A toy quadcopter's camera needs the lower half of its case, 120,000 a year. Measured from the lens's tilt axis, which lies in the joint, the upper half spans x = -4.8 to 29.2, is 20 mm wide and has screw bosses at (7.4, ±6.4) for 1.7 mm screws. Inside go a recorder board of 18 x 14.8 mm centred at x = 18.7, underside at z = -2.3 with a 1 mm chip below it, and a card 11 mm wide and 1 mm thick that leaves through the rear at z = -1.1 to -0.1. The lens head is 8 mm wide and 7.6 high, reaches 5.5 forward, has 3 mm trunnions out to ±6.3 with a 1 mm rubber ring on each, and must swing from level to 45 degrees down and stop there.

The head decides the front. Two cheeks, 9.6 mm apart, carry half-round seats of 3.2 mm for the trunnions. They leave 0.8 mm beside the head for each 1 mm ring, and that squeeze holds the setting by friction.

The snout swings through a 9 mm window in the floor. The window's rear edge lies 1.45 mm behind the axis, where the head's underside meets it at 45 degrees, so the stop costs no extra piece.

Two ledges 1.6 mm high hold the recorder clear of the floor and leave room for its chip. A slot 11.6 mm wide in the rear wall passes the card. Four tabs rise 1.2 mm above the rim and locate the upper half.

ABS with 1.1 mm walls is light and stiff enough. The case is moulded with its parting at the rim. Window and slot are shut off by the core, so no slide is needed.

CAD program (build123d, mm):

```python
"""Camera bottom. The lens's tilt axis lies at x = -4.2, z = 0, and the camera looks toward -x."""

import functools
from math import cos, radians, sin
from build123d import *

UP = (Align.CENTER, Align.CENTER, Align.MIN)
DOWN = (Align.CENTER, Align.CENTER, Align.MAX)
DRAFT = 1  # moulded plastics
FINE_DRAFT = 0.6  # slim tubes and ribs
BOOM = 3
BOOM_Z = 40
CLEARANCE = 2
WALL = 1.2
FRAME_TOP = BOOM_Z - BOOM / 2
FRAME_Z = FRAME_TOP - WALL
CELL = (45, 25, 8)
CELL_SWELL = 0.9
CELL_Z = FRAME_Z - CELL_SWELL - CELL[2]
TRAY_FLOOR = 1
TRAY_Z = CELL_Z - TRAY_FLOOR
EAR_HIGH = WALL
CASE_FRONT, CASE_REAR, CASE_WIDE, CASE_HALF_HIGH, CASE_WALL, CASE_ROUND = -9, 25, 20, 5, 1.1, 2.5
CASE_TOP = TRAY_Z - EAR_HIGH
LENS_X, LENS_Z, TILT = -4.2, CASE_TOP - CASE_HALF_HIGH, 45
HEAD_R = 3.8
HEAD_WIDE = 8
TRUNNION_D = 3
TRUNNION_END = 6.3
RING_GAP = 0.8
CASE_SCREWS = ((3.2, -6.4), (3.2, 6.4))
RECORDER, RECORDER_X, RECORDER_Z = (18, 14.8, 0.8), 14.5, LENS_Z - 2.3
CARD = (15, 11, 1)
CARD_Z = LENS_Z - 1.1


def case_plan(inset=0.0):
    with BuildSketch() as plan:
        with Locations(((CASE_FRONT + CASE_REAR) / 2, 0)):
            RectangleRounded(CASE_REAR - CASE_FRONT - 2 * inset, CASE_WIDE - 2 * inset, CASE_ROUND - inset)
    return plan.sketch


@functools.cache
def camera_shell(side):
    """Half of the camera's case above (1) or below (-1) the lens axis, with the cheeks that carry the head."""
    deep, gap = CASE_HALF_HIGH - CASE_WALL, HEAD_WIDE / 2 + RING_GAP
    outside, inside = case_plan(), case_plan(CASE_WALL)
    with BuildPart() as shell:
        extrude(outside, side * CASE_HALF_HIGH, taper=-side * DRAFT)
        extrude(inside, side * deep, taper=DRAFT, mode=Mode.SUBTRACT)
        with BuildSketch(Plane.XY.offset(side * deep)):
            with Locations((CASE_FRONT + CASE_WALL / 2, 0)):
                Rectangle(LENS_X + HEAD_R - CASE_FRONT, 2 * (gap + CASE_WALL + 0.1), align=(Align.MIN, Align.CENTER))
        extrude(amount=-side * deep, taper=FINE_DRAFT)
        with BuildSketch():
            with Locations((CASE_FRONT, 0)):
                Rectangle(2 * (LENS_X + HEAD_R - CASE_FRONT + 1), 2 * gap)
        extrude(amount=side * deep, taper=FINE_DRAFT, mode=Mode.SUBTRACT)
        with Locations(Plane((LENS_X, 0, 0), z_dir=(0, 1, 0))):
            Cylinder(TRUNNION_D / 2 + 0.1, 2 * TRUNNION_END + 0.4, mode=Mode.SUBTRACT)
    return shell.part


deep = CASE_HALF_HIGH - CASE_WALL
stop = LENS_X + (HEAD_R - 0.02 - deep * cos(radians(TILT))) / sin(radians(TILT))
with BuildPart() as bottom:
    add(camera_shell(-1))
    # window that the head swings through; its rear edge is the stop
    with Locations((stop, 0, -deep)):
        Box(CASE_WIDE, HEAD_WIDE + 1, CASE_WALL, align=(Align.MAX, Align.CENTER, Align.MAX), mode=Mode.SUBTRACT)
    with Locations((CASE_REAR, 0, 0)):
        Box(2 * CASE_WALL + 1, CARD[1] + 0.6, LENS_Z - CARD_Z + 0.3, align=DOWN, mode=Mode.SUBTRACT)
    # ledges of the recorder, tabs that locate the top
    with Locations((RECORDER_X, 0, -deep)):
        with GridLocations(RECORDER[0] - 3, 0, 2, 1):
            Box(WALL, RECORDER[1], RECORDER_Z - LENS_Z + deep, align=UP)
    tabs = [Pos(x, side * (CASE_WIDE / 2 - CASE_WALL - 0.62)) for x in (-4, RECORDER_X) for side in (-1, 1)]
    with BuildSketch(Plane.XY.offset(-deep)):
        with Locations(*tabs):
            Rectangle(4, 1.5)
    extrude(amount=deep, taper=FINE_DRAFT)
    with Locations(*tabs):
        Box(3.8, 1.1, 1.2, align=UP)
    with Locations(*CASE_SCREWS):
        Hole(CLEARANCE / 2, CASE_HALF_HIGH)

result = bottom.part
```
